Datum: shoulder axis in the robot's middle plane; x forward, y left, z towards the elbow.
- Job: swing from −40° to +85° and carry a palletizing robot's upper arm at z = 945.
- Drive on the right: 255 spigot, 16 M12 and an 8 mm dowel (towards +x) on a 276 circle, face at y = −110; 8.4 kN m peak.
- Left: a 140 × 26 bearing ring that must slide, entering at y = 46.
- Elbow: the upper arm's hub fills y = ±78. Its two shafts carry taper roller bearings 50 × 90 × 21.75, starting at y = ±95, with 60 × 80 × 8 seals inboard and, on the right, a 70 × 95 × 10 seal outboard. A link turns beyond y = −139.
- The elbow pushes or pulls along the arm with up to 52 kN.
- Frame cheeks stand at y = ±165. Blocks on the right one, at radius 193, stop the swing.
- The upper arm's tail and a crank behind need cushioned stops here.
- A drive rod, 38 thick and in the middle plane, links that crank to the tail. Where it passes the arm's foot it comes to x = −137, and to x = −93 when the tail's damper is squeezed.
- Zero of the swing (axis 2): a notched tab on the right cheek at x = −36, z = 226, and an 8 mm pin through that cheek at x = −152, z = 127.
- An 18 mm harness runs inside and needs access.
- Dusty hall; 1,200 a year.

The arm joins a wide drive flange, a bearing seat and a fork, and has to be hollow for the harness. A ductile iron sand casting makes all that in one piece, cast on its side round a box core.

The walls are 12 mm. At z = 550 the box is 154 mm deep and 198 wide, which puts the metal far from the bending axis.

The fork's ears start at y = ±81, 3 mm clear of the upper arm's hub, and end at 135, 4 mm short of the link. In each ear a 14 mm shoulder locates the bearing and holds its seal. The bores are cut from both sides, so no tool has to reach across the fork.

The left bearing's seat is 0.02 mm loose, so that its ring finds its own depth. Two lugs beside the drive flange meet the frame's blocks.

A cross-beam between the side walls carries the damper for the upper arm's tail, and a raised pad on the back carries the crank's. Windows of 66 × 214 mm through both sides give access to the harness.

The part in CadQuery (millimetres):

```python
"""Lower arm."""

import math
import cadquery as cq

SHOULDER_X, SHOULDER_Z = 260, 742.5
LOWER_ARM = 945
RANGE_2 = (-40, 85)
ELBOW_RANGE = (-65, 65)  # from square: the arms enclose 25 to 155 degrees
DRAFT, LEAD_IN = 1.5, 1
PITCH = {6: 1, 8: 1.25, 10: 1.5, 12: 1.75}
CLEARANCE = {6: 6.6}
RING_PRESS = 0.04
RING_PLAY = 0.02
RING_EDGE = 0.5
DOWEL = (8, 20, 12)  # diameter, length, pressed depth
CHEEK_INNER_SIDE = 165
SHOULDER_DAMPER = (60, 90, 63)  # width, length, height of the frame's hard blocks
CRANK_DAMPER = (120, 76, 56)  # across both ears of the crank's fork; it stops the folding elbow before the arms meet
DAMPER_PAD = (50, 70, 25)
ELBOW_DAMPER = (70, 100, 70)  # between tail and lower arm; 1.4 MPa under the loaded arm's weight, 750 J at 30 per cent, which is 6 degrees
TAIL_PAD, DAMPER_BULGE, ROD_RELIEF = (-200, -22), 9, (-86, 24)  # x and z on the upper arm; room round the damper; x and side of the foot's way for the drive rod
BUFFER_R = 193
BUFFER_SPREAD = 29
OVERRUN = 1
LUG_INNER_SIDE, LUG_SIDE, ZERO_R = 68, 157, 198
HUB_SIDE, HUB_R = 110, 158
FOOT_SIDE = 46  # the arm foot's face toward the crank
EAR_INNER_SIDE, EAR_SIDE, EAR_R = 81, 135, 62
LOWER_WALL = 12
LOWER_ROWS = [(0, -84, 88, -98, 38), (160, -48, 134, -103, 43), (260, -38, 138, -103, 76), (370, -33, 133, -101, 97),
              (550, -28, 126, -99, 99), (740, -32, 102, -106, 106), (860, -46, 76, -124, 124), (945, -56, 56, -128, 128)]
LOWER_WINDOW = (52, 545, 214, 66)  # x, z, length, width
SYNC_MARK = 4
TAB_HEIGHT = 24
ELBOW_BEARING = (50, 90, 21.75)
CRANK_BEARING = (80, 140, 26)
ELBOW_SEAL = (60, 80, 8)
SPACER_SEAL = (70, 95, 10)
SEAL_STOP = 2.5
EAR_SHOULDER = 14
REDUCER_BODY = 255
CASE_BOLTS = (12, 138, 16)  # size, radius, count


def polar(radius, angle):
    return (radius * math.cos(math.radians(angle)), radius * math.sin(math.radians(angle)))


def circle_of(radius, count, start=0):
    return [polar(radius, start + 360 * k / count) for k in range(count)]


def top(z, x=0, y=0):
    return cq.Location((x, y, z))


def right(side, x=0, z=0):
    """A face that looks to the arm's right; its own x and y are the link's x and z."""
    return cq.Location(cq.Plane((x, -side, z), (1, 0, 0), (0, -1, 0)))


def left(side, x=0, z=0):
    return cq.Location(cq.Plane((x, side, z), (-1, 0, 0), (0, 1, 0)))


def front(x, y=0, z=0):
    return cq.Location(cq.Plane((x, y, z), (0, 1, 0), (1, 0, 0)))


def rear(x, y=0, z=0):
    return cq.Location(cq.Plane((x, y, z), (0, -1, 0), (-1, 0, 0)))


def placed(place, body):
    return cq.Workplane(obj=body.val().moved(place))


def outline(*corners, plane="XY"):
    """A closed line through corners (x, y) or (x, y, radius)."""
    points = [cq.Vector(*corner[:2]) for corner in corners]
    line = cq.Workplane(plane)
    for k, (before, here, after, corner) in enumerate(zip(points[-1:] + points, points, points[1:] + points[:1], corners)):
        radius = corner[2] if len(corner) > 2 else 0
        back, on = (before - here).normalized(), (after - here).normalized()
        half = back.getAngle(on) / 2
        start = here + back * (radius / math.tan(half))
        line = line.lineTo(start.x, start.y) if k else line.moveTo(start.x, start.y)
        if radius:
            crown = here + (back + on).normalized() * (radius / math.sin(half) - radius)
            end = here + on * (radius / math.tan(half))
            line = line.threePointArc((crown.x, crown.y), (end.x, end.y))
    return line.close()


def oblong(length, width, radius, x=0, y=0):
    return outline(*[(x + i * length / 2, y + j * width / 2, radius) for i, j in ((-1, -1), (1, -1), (1, 1), (-1, 1))])


def turned(*profile):
    """A solid of revolution about z, through corners (radius, z) or (radius, z, fillet)."""
    return outline(*profile, plane="XZ").revolve(360, (0, 0), (0, 1))


def drafted(place, face, height, edge=0, taper=DRAFT):
    """A cast block that rises from a face, narrows by its draft and has a rounded top edge."""
    block = face.extrude(height, taper=taper)
    if edge:
        block = block.faces(">Z").edges().fillet(edge)
    return placed(place, block)


def boss(place, radius, depth, edge=3):
    """A round cast boss whose top lies in the plane."""
    return placed(place, turned((0, 0), (radius, 0, edge), (radius + depth * math.tan(math.radians(DRAFT)), -depth), (0, -depth)))


def barrel(place, radius, length, parting, edge=4):
    """A cast eye that reaches down from the plane and is widest at its parting."""
    slope = math.tan(math.radians(DRAFT))
    waist = radius + slope * max(parting, length - parting)
    return placed(place, turned((0, 0), (waist - slope * parting, 0, edge), (waist, -parting),
                                (waist - slope * (length - parting), -length, edge), (0, -length)))


def row_at(rows, along):
    """The section of a link anywhere along it, on curves that pass through its rows without overshoot."""
    rates = [[(v - u) / (b[0] - a[0]) for u, v in zip(a, b)] for a, b in zip(rows, rows[1:])]
    slopes = [rates[0], *([2 * p * q / (p + q) if p * q > 0 else 0 for p, q in zip(a, b)] for a, b in zip(rates, rates[1:])), rates[-1]]
    k = max(i for i in range(len(rows) - 1) if rows[i][0] <= along)
    step = rows[k + 1][0] - rows[k][0]
    t = (along - rows[k][0]) / step
    return [(1 + 2 * t) * (1 - t) ** 2 * a + t * (1 - t) ** 2 * step * p + t * t * (3 - 2 * t) * b + t * t * (t - 1) * step * q
            for a, b, p, q in zip(rows[k], rows[k + 1], slopes[k], slopes[k + 1])]


def link(rows, corner, wall=0, span=None, count=15):
    """A loft along z through rounded box sections, drafted both ways from the parting at y = 0."""
    start, end = span or (rows[0][0], rows[-1][0])
    slope, wires = math.tan(math.radians(DRAFT + 0.5)), []
    for k in range(count):
        along, low, high, near, far = row_at(rows, start + (end - start) * k / (count - 1))
        low, high, near, far = low + wall, high - wall, near + wall, far - wall
        a, b = -slope * near, slope * far
        corners = [(low + a, near, corner), (high - a, near, corner), (high, 0, 0), (high - b, far, corner), (low + b, far, corner), (low, 0, 0)]
        wires.append(outline(*corners).val().moved(top(along)))
    return cq.Workplane(obj=cq.Solid.makeLoft(wires))


def holes(place, spots, d, depth, tapped=False, through=False):
    """A pattern of like holes whose mouths lie in one plane."""
    mouths = cq.Workplane(origin=(0, 0, 0.5)).pushPoints(spots)
    pattern = mouths.circle(d / 2).extrude(-depth - 0.5)
    if tapped and not through:
        core = round(d - PITCH[d], 1)
        pattern = pattern.union(mouths.circle(core / 2).extrude(-depth - 3 * PITCH[d] - 0.5))
    return placed(place, pattern)


def bore(place, steps, seats=1):
    """A stepped bore: (diameter, depth) from its mouth inward. So many of its steps are seats, each with a lead-in."""
    mouth = steps[0][0] / 2
    profile, level = [(0, 0.5), (mouth + LEAD_IN + 0.5, 0.5)], -LEAD_IN
    for k, (d, depth) in enumerate(steps):
        profile += [(d / 2 + RING_EDGE, level), (d / 2, level - RING_EDGE)] if 0 < k < seats else [(d / 2, level)]
        profile.append((d / 2, -depth))
        level = -depth
    return placed(place, turned(*profile, (0, level)))


def damper_taps(place, size):
    return holes(place, [(0, 14 - size[1] / 2), (0, size[1] / 2 - 14)], 8, DAMPER_TAP_DEPTH, tapped=True, through=True)


def drive_hub(place, depth, neck):
    """The dished flange that a shoulder reducer's case is bolted to."""
    return placed(place, turned((0, 0), (HUB_R - 1, 0, 2), (HUB_R, -38, 6), (neck, -depth), (0, -depth)))


def lug_places():
    """Where the two lugs on the drive hub meet their dampers, by the side on which each lug's metal lies."""
    angle, turns = SHOULDER_STOP
    return {way: right(LUG_INNER_SIDE) * cq.Location((0, 0, 0), (0, 0, 1), angle + way * (BUFFER_SPREAD + OVERRUN) - turn)
            for way, turn in ((1, min(turns)), (-1, max(turns)))}


def stop_lugs():
    inner, outer = HUB_R + 3, BUFFER_R + SHOULDER_DAMPER[0] / 2
    lug, foot = [(inner, 0, 6), (outer, 0, 6), (outer - 7, 40, 10), (inner, 60, 6)], [(110, 2, 5), (BUFFER_R, 2, 5), (BUFFER_R, 42, 5), (105, 112, 5)]
    return [drafted(place, outline(*[(x, way * y, r) for x, y, r in corners]), side - LUG_INNER_SIDE, 3)
            for way, place in lug_places().items() for corners, side in ((lug, LUG_SIDE), (foot, HUB_SIDE - 5))]


def ear_bore(place, thickness, bearing, seal, *outer_seal):
    seats = [*[size[1:] for size in outer_seal], (bearing[1] - RING_PRESS, thickness - EAR_SHOULDER), (seal[1], thickness - SEAL_STOP)]
    return bore(place, [*seats, (seal[1] - 8, thickness)], len(seats))


CROWN, NAPE = cq.Vector(262, -CHEEK_INNER_SIDE, 946), cq.Vector(-62, -CHEEK_INNER_SIDE, 934)  # the ends of the right cheek's straight top
TAB_SEAT = cq.Location(cq.Plane(CROWN, CROWN - NAPE, (0, -1, 0))) * cq.Location((-37, 0, 0), (1, 0, 0), DRAFT - 90)
SHOULDER_STOP = (217, [-limit for limit in RANGE_2])  # axis 2 from outside: where the stop stands, and how far the link turns
ZERO_SPOT = polar(ZERO_R, 140)  # at the zero of axis 2, a pin goes through the cheek into the link's lug

DAMPER_TAP_DEPTH = 20
ELBOW_DAMPER_SEAT = (cq.Location((0, 0, LOWER_ARM), (0, 1, 0), ELBOW_RANGE[0] - OVERRUN)
                     * cq.Location((TAIL_PAD[0], 0, TAIL_PAD[1] - ELBOW_DAMPER[2])))
ARM_DAMPER_SEATS = [(CRANK_DAMPER, -40, 345), (DAMPER_PAD, -33, 490)]  # size, x, z
REAR_WINDOW = (644, 64, 56)  # z, length, width
LOWER_CLIP = (42, 485)
FOOT_CLIP, FOOT_CLIP_DEPTH = (-44, 2, 215), 26  # its clip sits inside
FORK_CLIP = (76, 16, REAR_WINDOW[0] + 12)
TAB_TIP = (cq.Location((-SHOULDER_X, 0, -SHOULDER_Z)) * TAB_SEAT * cq.Location((0, 0, TAB_HEIGHT))).toTuple()[0]
ZERO_POST = cq.Location(cq.Plane((TAB_TIP[0], -LUG_SIDE, TAB_TIP[2]), (TAB_TIP[0], 0, TAB_TIP[2]), (0, -1, 0)))  # at axis 2's zero, its groove lies behind the tab's notch
ZERO_POST_R, ZERO_GROOVE = 12, 2


def lower_arm_skin():
    skin = (
        link(LOWER_ROWS, 22)
        .union(barrel(right(EAR_SIDE, 0, LOWER_ARM), EAR_R, 2 * EAR_SIDE, EAR_SIDE))
        .union(barrel(left(FOOT_SIDE), 97, FOOT_SIDE + 70, FOOT_SIDE))
        .union(drive_hub(right(HUB_SIDE), 60, 90))
        .union(drafted(right(66), outline((-130, 70, 5), (-88, 203, 10), (-20, 262, 5), (-20, 70, 5)), 32, 4))  # the web behind the rear lug
    )
    for lug in stop_lugs():
        skin = skin.union(lug)
    for pad in (oblong(14, 44, 5, -78, 212), oblong(48, 24, 6, 142, 215)):
        skin = skin.union(drafted(right(70), pad, 22, 2))
    skin = skin.union(boss(ZERO_POST, ZERO_POST_R, LUG_SIDE - 80, 1)).union(boss(rear(*FOOT_CLIP), 9, 8, 1))
    for (width, length, _), x, z in ARM_DAMPER_SEATS:
        skin = skin.union(drafted(rear(x + 11, 0, z), oblong(width + 10, length + 10, 10), 11, taper=20))
    return skin


def lower_arm_room():
    x, z, length, width = LOWER_WINDOW
    foot = outline((-115, -40), (-115, -125), (140, -125), (140, 45), (85, 60, 20), (100, 200), (-18, 200), (-55, 10, 40))
    fork = outline((-EAR_INNER_SIDE, 785, 45), (EAR_INNER_SIDE, 785, 45), (EAR_INNER_SIDE, 1040), (-EAR_INNER_SIDE, 1040))
    room = (
        link(LOWER_ROWS, 12, LOWER_WALL, (175, 770), count=11)
        .union(placed(right(48), foot.extrude(-62)))  # the harness enters at the foot
        .union(placed(front(-90), fork.extrude(220)))  # the fork
        .union(placed(top(750, 34), oblong(92, 110, 25).extrude(70)))
        .union(placed(right(0, x, z), oblong(width, length, 24).extrude(125, both=True)))
        .union(placed(rear(0, 0, REAR_WINDOW[0]), oblong(REAR_WINDOW[2], REAR_WINDOW[1], 20).extrude(60)))
        .cut(placed(right(-2), oblong(100, 26, 8, LOWER_CLIP[0] - 38, LOWER_CLIP[1]).extrude(-22)))
        .cut(boss(front(FOOT_CLIP[0] + FOOT_CLIP_DEPTH, *FOOT_CLIP[1:]), 12, 18, 1))
        .cut(boss(rear(*FORK_CLIP), 12, 34, 1))
    )
    width, length, height = ELBOW_DAMPER
    half, floor = width / 2 + DAMPER_BULGE, -DAMPER_TAP_DEPTH
    beam = outline((half - 4, 2), (half - 4, floor, 12), (-half - LOWER_WALL, floor, 12), (-half - LOWER_WALL, 20), (-half + 2, 20), (-half + 2, 2))
    return (
        room
        .cut(placed(ELBOW_DAMPER_SEAT * right(0), beam.extrude(HUB_SIDE, both=True)))  # it carries the elbow's damper from wall to wall
        .union(placed(ELBOW_DAMPER_SEAT, oblong(2 * half + 30, length + 2 * DAMPER_BULGE, 10, 15).extrude(height)))
        .union(placed(rear(ROD_RELIEF[0]), oblong(2 * ROD_RELIEF[1], 130, 8).extrude(29)))
    )


def make_lower_arm():
    arm = lower_arm_skin().cut(lower_arm_room())
    arm = arm.cut(placed(ZERO_POST, oblong(3 * ZERO_POST_R, SYNC_MARK, 0).extrude(-ZERO_GROOVE)))

    bolt, bolt_r, bolts = CASE_BOLTS
    equipment = [(40, 235), (100, 400), (36, 715)]
    features = [
        bore(right(HUB_SIDE), [(REDUCER_BODY, 26), (40, 36)]),
        holes(right(HUB_SIDE), circle_of(bolt_r, bolts, 180 / bolts), bolt, 24, tapped=True),
        holes(right(HUB_SIDE), [(bolt_r, 0)], DOWEL[0], DOWEL[2]),  # the dowel clocks the reducer's case, so that it fits in one way only
        bore(left(FOOT_SIDE), [(CRANK_BEARING[1] + RING_PLAY, CRANK_BEARING[2] + 1), (126, 32)]),  # H7: the outer ring slides to its own depth between the two reducers
        ear_bore(right(EAR_SIDE, 0, LOWER_ARM), EAR_SIDE - EAR_INNER_SIDE, ELBOW_BEARING, ELBOW_SEAL, SPACER_SEAL),
        ear_bore(left(EAR_SIDE, 0, LOWER_ARM), EAR_SIDE - EAR_INNER_SIDE, ELBOW_BEARING, ELBOW_SEAL),
        holes(right(-2), [LOWER_CLIP], 6, 14, tapped=True),
        holes(rear(*FOOT_CLIP), [(0, 0)], CLEARANCE[6], FOOT_CLIP_DEPTH),
        holes(rear(*FORK_CLIP), [(0, 0)], 6, 14, tapped=True),
        # tapped holes for added equipment, in line through the right and the left wall
        holes(right(106), equipment, 10, 55, tapped=True, through=True),
        holes(left(106), [(-x, z) for x, z in equipment], 10, 55, tapped=True, through=True),
        holes(right(HUB_SIDE), [polar(142, angle) for angle in (225, 315)], 10, 60, tapped=True, through=True),  # screws here push the reducer off its seat
        damper_taps(ELBOW_DAMPER_SEAT, ELBOW_DAMPER),
        *[damper_taps(rear(x, 0, z), size) for size, x, z in ARM_DAMPER_SEATS],
        holes(right(LUG_SIDE), [ZERO_SPOT], DOWEL[0], DOWEL[2]),
    ]
    for feature in features:
        arm = arm.cut(feature)
    return arm


result = make_lower_arm()
```
